This piece is the front end of a servo motor that is hosed down, and it carries the locating bearing. z runs back from the mounting face, in mm.
- Customer's machine: pilot 60 j6, 2.5 high; four M5 bolts on a 75 circle, put in from behind.
- A hub up to 48 across seats at z 0.
- Shaft seal 35 x 7, front at z 0.5.
- Bearing 42 x 12, front at z 12; 0.5 shim and DIN 472 circlip behind it. A 28 shim on the shaft lies just ahead.
- Tube, 87 outside: end at z 34, stop face at z 34.8, bore 78.5. The seam stays 1 wide; its seal needs an 82 seat.
- Four M3 rods on a 71 circle, 45° from the bolts, reach z 34 and pull 2 kN each.
- Potted winding begins at z 42.5.
- Bearing load 627 N radial, 150 N axial.
- IP69K; 1,000 a year.

Detergent and jets call for 316, and nearly every surface is round, so I turn it from bar, then drill, tap and polish. The flange is 91 mm across and 7 mm thick. Behind it a 55 mm neck leaves room for the M5 bolts, and still has 6.5 mm of wall round the bearing and over 5 mm at the circlip groove. Blends of 5 mm at both ends of the neck leave no corner for soil. The shoulder beyond rises 4 mm as a cone, so it drains with the shaft up.

The pilot's centre is recessed 50 mm wide to z 0.5, clear of the hub. Between seal and bearing a 32 mm throat lets the shaft's shim pass. A 78.46 mm spigot centres the tube with 0.04 mm of play. The M3 holes are blind: 7.5 mm of rod is gripped, and about 2 mm of metal stays between the drill's point and the wet side.

The part in CadQuery (millimetres):

```python
"""Front shield."""

import cadquery as cq

BODY_D = 87
EDGE_R = 1.5  # outer edges are round, so that water runs off
LEAD_IN = 0.5
BREAK = 0.3
FLANGE_D, FLANGE_T, FLANGE_EDGE_R = 91, 7, 0.8
PILOT_D, PILOT_H = 60, 2.5  # IEC 60072 B5 face, pilot 60 j6
RECESS_D, RECESS_Z = 50, 0.5  # in the pilot, so that a hub seats on the shaft's shoulder and touches nothing else
BOLT_CIRCLE, BOLT_HOLE = 75, 5.8  # four M5 bolts
NECK_D, NECK_BLEND = 55, 5
SHOULDER_Z, SHOULDER_RISE = 30.5, 4  # a shallow cone, which drains
TUBE_FROM = 34
SEAM_GAP = 1
LIP_H = 0.8
RING_SEAT_D = 82
FRONT_BORE = 78.5
SPIGOT_PLAY = 0.04
LONG_LEAD_IN = 1.5
SPIGOT_TO = 41.5
HOLLOW_D, HOLLOW_Z = 63, 35  # the shield's hollow before the coil ends
TIE_CIRCLE = 71
TIE_ANGLE = 45
TIE_D = 3
TIE_THREAD = 8.5
TIE_DRILLED = 10.5
SEAL_D = 35
SEAL_W = 7
THROAT_D = 32
FRONT_BEARING, FRONT_BEARING_Z = (20, 42, 12), 12  # 6004, locates the shaft
BORE_CLIP_T, BORE_GROOVE_D, BORE_GROOVE_W = 1.75, 44.5, 1.85  # DIN 472
FLOAT_SHIM_T = 0.5
BEARING_PLAY = 0.02
BORE_CLIP_Z = FRONT_BEARING_Z + FRONT_BEARING[2] + FLOAT_SHIM_T
BORE_GROOVE_Z = BORE_CLIP_Z + BORE_CLIP_T - BORE_GROOVE_W


def section(corners):
    """A closed outline; a third number rounds its corner."""
    points = [corner[:2] for corner in corners]
    sketch = cq.Sketch().polygon([*points, points[0]])
    for x, y, radius in [corner for corner in corners if len(corner) == 3]:
        sketch = sketch.reset().vertices(cq.selectors.NearestToPointSelector((x, y, 0))).fillet(radius)
    return sketch.reset()


def drilled(d, core, thread, depth):
    """Half section of a blind tapped hole that goes down from z = 0, with the drill's point."""
    return [(0, 0), (d / 2, 0), (d / 2, -thread), (core / 2, -thread), (core / 2, -depth), (0, -depth - 0.18 * core)]


FRONT_SPIGOT_R = (FRONT_BORE - SPIGOT_PLAY) / 2
SHIELD_SEAT_R = (FRONT_BEARING[1] + BEARING_PLAY) / 2
SHIELD_PILOT = [(PILOT_D / 2 - LEAD_IN, -PILOT_H), (PILOT_D / 2, LEAD_IN - PILOT_H), (PILOT_D / 2, 0, 0.4), (FLANGE_D / 2, 0, FLANGE_EDGE_R)]
SHIELD_NECK = [(FLANGE_D / 2, FLANGE_T, FLANGE_EDGE_R), (NECK_D / 2, FLANGE_T, NECK_BLEND), (NECK_D / 2, SHOULDER_Z - SHOULDER_RISE, NECK_BLEND), (BODY_D / 2, SHOULDER_Z, EDGE_R)]
SHIELD_SPIGOT = [(BODY_D / 2, TUBE_FROM - SEAM_GAP), (RING_SEAT_D / 2, TUBE_FROM - SEAM_GAP), (RING_SEAT_D / 2, TUBE_FROM + LIP_H), (FRONT_SPIGOT_R, TUBE_FROM + LIP_H),
                 (FRONT_SPIGOT_R, SPIGOT_TO - LONG_LEAD_IN), (FRONT_SPIGOT_R - LEAD_IN, SPIGOT_TO)]
SHIELD_SEAL_BORE = [(RECESS_D / 2 + 1.5, -PILOT_H), (RECESS_D / 2, RECESS_Z, 1), (SEAL_D / 2 + BREAK, RECESS_Z), (SEAL_D / 2, RECESS_Z + 1), (SEAL_D / 2, RECESS_Z + SEAL_W), (THROAT_D / 2, RECESS_Z + SEAL_W)]
SHIELD_BEARING_BORE = [(HOLLOW_D / 2, SPIGOT_TO), (HOLLOW_D / 2, HOLLOW_Z, 2), (SHIELD_SEAT_R + LEAD_IN, BORE_CLIP_Z + 6.5), (SHIELD_SEAT_R, BORE_CLIP_Z + 5.5),
                       (SHIELD_SEAT_R, FRONT_BEARING_Z), (THROAT_D / 2, FRONT_BEARING_Z)]

shield = (
    cq.Workplane("XZ")
    .placeSketch(section([*SHIELD_PILOT, *SHIELD_NECK, *SHIELD_SPIGOT, *SHIELD_BEARING_BORE, *SHIELD_SEAL_BORE[::-1]]))
    .revolve(360, (0, 0, 0), (0, 1, 0))
)
groove = cq.Workplane("XY", origin=(0, 0, BORE_GROOVE_Z)).circle(BORE_GROOVE_D / 2).extrude(BORE_GROOVE_W)
bolt_holes = cq.Workplane("XY").polarArray(BOLT_CIRCLE / 2, 0, 360, 4).circle(BOLT_HOLE / 2).extrude(FLANGE_T)
tapped = cq.Workplane("XZ").polyline(drilled(TIE_D, 2.5, TIE_THREAD, TIE_DRILLED)).close().revolve(360, (0, 0, 0), (0, 1, 0)).val()
tie_holes = (
    cq.Workplane("XY", origin=(0, 0, SPIGOT_TO))
    .polarArray(TIE_CIRCLE / 2, TIE_ANGLE, 360, 4)
    .eachpoint(lambda loc: tapped.moved(loc), useLocalCoordinates=True)
)

result = shield.cut(groove).cut(bolt_holes).cut(tie_holes)
```
